Please design the bearing carrier for the track sprocket of a small crawler; each machine has two, so 120 a year. The datum is the outer face of the track frame, on the sprocket's axis, with z outward.

The frame is 8 mm thick with a 56.3 bore. Behind it are 3 mm of hull wall with a 57 bore, then a gearbox with four M8 threads on a 76 circle. The shaft runs in two sealed bearings 25 x 47 x 12, at z = −6 to 6 and 17 to 29. A 30 x 47 x 7 lip seal goes outside them. The sprocket's hub, 88 across, turns from z = 40 outward. You have 120 mm of diameter in front of the frame.

The track pulls with up to 2 kN at z = 58. The place is wet and full of mud.

The pull acts 35 mm outside the outer bearing, and the bearings' centres are 23 mm apart. The outer one therefore carries 2 × 58 / 23 = 5 kN, and the housing must hold both bores in line.

It is turned from 6061-T6 and anodised against the wet. A 56 mm pilot, 8 mm long, centres it in the frame. The 94 mm flange is 8 mm thick and has four 9 mm holes on the 76 circle, so the same screws clamp housing, frame and hull wall to the gearbox. The barrel is 58 across, which leaves room beside it for the screw heads.

Both bearing seats have a light press fit. Between them the bore steps down to 41 mm, and its two shoulders, at z = 6 and 17, locate the outer rings. The outer seat runs on to z = 37 to take the lip seal, and ends 3 mm short of the turning hub.

The part in build123d (millimetres):

```python
"""Drive housing."""

from math import cos, radians, sin
from build123d import *

TAP_DRILL = {2.5: 2.05, 3: 2.5, 4: 3.3, 5: 4.2, 6: 5, 8: 6.8, 10: 8.5, 16: 14}
CLEAR = {2.5: 2.9, 3: 3.4, 4: 4.5, 5: 5.5, 6: 6.6, 8: 9, 10: 11, 16: 17}
LEAD = 0.5
SEAT_GRIP = 0.015
FRAME_T = 8
DRIVE_BEARING, DRIVE_PCD, DRIVE_PILOT, BEARING_XS, HUB_X = (25, 47, 12), 76, 56, (-6, 17), 40  # from the frame's outer face
CUT = Mode.SUBTRACT


def polar(r, angle, z=0):
    return Vector(r * cos(radians(angle)), r * sin(radians(angle)), z)


def circle_of(d, count, start=0):
    return [tuple(polar(d / 2, start + k * 360 / count))[:2] for k in range(count)]


def broken(points):
    """A polygon whose corners (a, b, chamfer) are chamfered."""
    out = []
    for before, here, after in zip(points[-1:] + points[:-1], points, points[1:] + points[:1]):
        p = Vector(*here[:2])
        out += [p + (Vector(*q[:2]) - p).normalized() * here[2] for q in (before, after)] if len(here) > 2 else [p]
    return [(round(p.X, 4), round(p.Y, 4)) for p in out]


def outline(points, plane=Plane.XY):
    """A sketch through corners (a, b) or (a, b, radius)."""
    with BuildSketch(plane) as sketch:
        with BuildLine():
            Polyline(*[p[:2] for p in points], close=True)
        make_face()
        for radius in {p[2] for p in points if len(p) > 2}:
            spots = [Vector(*p[:2]) for p in points if p[2:] == (radius,)]
            fillet([v for v in sketch.vertices() if any((Vector(v) - s).length < 1e-4 for s in spots)], radius)
    return sketch.sketch


def turn(points, mode=Mode.ADD, at=Location()):
    """Revolves a half section (radius, z, chamfer) about the z axis of a frame."""
    plane = Plane(at)
    revolve(at * outline(broken(points), Plane.XZ), axis=Axis(plane.origin, plane.z_dir), mode=mode)


class Holes:
    """A set of like holes. Each goes in along -z of its place: plain (d), tapped (m, to tap deep) or reamed, with a countersink or not.
    Blind holes end in the drill's point; a fine thread has its pitch."""

    def __init__(self, places, depth, d=None, m=None, tap=None, sink=None, ream=False, blind=False, pitch=None, on=Location()):
        self.places = [on * (p if isinstance(p, Location) else Pos(*p)) for p in places]
        self.depth, self.m, self.tap, self.sink, self.ream, self.pitch = depth, m, tap, sink, ream, pitch
        self.d, self.blind = d or (m - pitch if pitch else TAP_DRILL[m]), blind or bool(tap)


def drill(*sets):
    for holes in sets:
        r, core = (holes.m or holes.d) / 2, holes.d / 2
        mouth = [(holes.sink / 2, 1), (holes.sink / 2, 0), (r, r - holes.sink / 2)] if holes.sink else [(r, 1)]
        bottom = [(r, -holes.tap), (core, -holes.tap), (core, -holes.depth)] if holes.tap else [(r, -holes.depth)]
        with BuildPart() as tool:
            turn([(0, 1), *mouth, *bottom, (0, -holes.depth - 0.3 * holes.d * holes.blind)])
        add([place * Rot(0, 0, 30) * tool.part for place in holes.places], mode=CUT)


def top(z):
    return Pos(0, 0, z)


def drive_housing_profile():
    seat, pilot, end = (DRIVE_BEARING[1] - SEAT_GRIP) / 2, DRIVE_PILOT / 2, HUB_X - 3
    return [(seat, -FRAME_T, LEAD), (pilot, -FRAME_T, LEAD), (pilot, 0), (DRIVE_PCD / 2 + 9, 0, LEAD), (DRIVE_PCD / 2 + 9, 8, LEAD), (pilot + 1, 8), (pilot + 1, end, 1), (seat, end, LEAD),
            (seat, BEARING_XS[1]), (seat - 3, BEARING_XS[1]), (seat - 3, BEARING_XS[0] + DRIVE_BEARING[2]), (seat, BEARING_XS[0] + DRIVE_BEARING[2])]


def drive_housing_holes():
    return [Holes(circle_of(DRIVE_PCD, 4, 45), 8.5, d=CLEAR[8], on=top(8))]


profile = drive_housing_profile()
holes = drive_housing_holes()

with BuildPart() as piece:
    turn(profile)
    drill(*holes)

result = piece.part
```
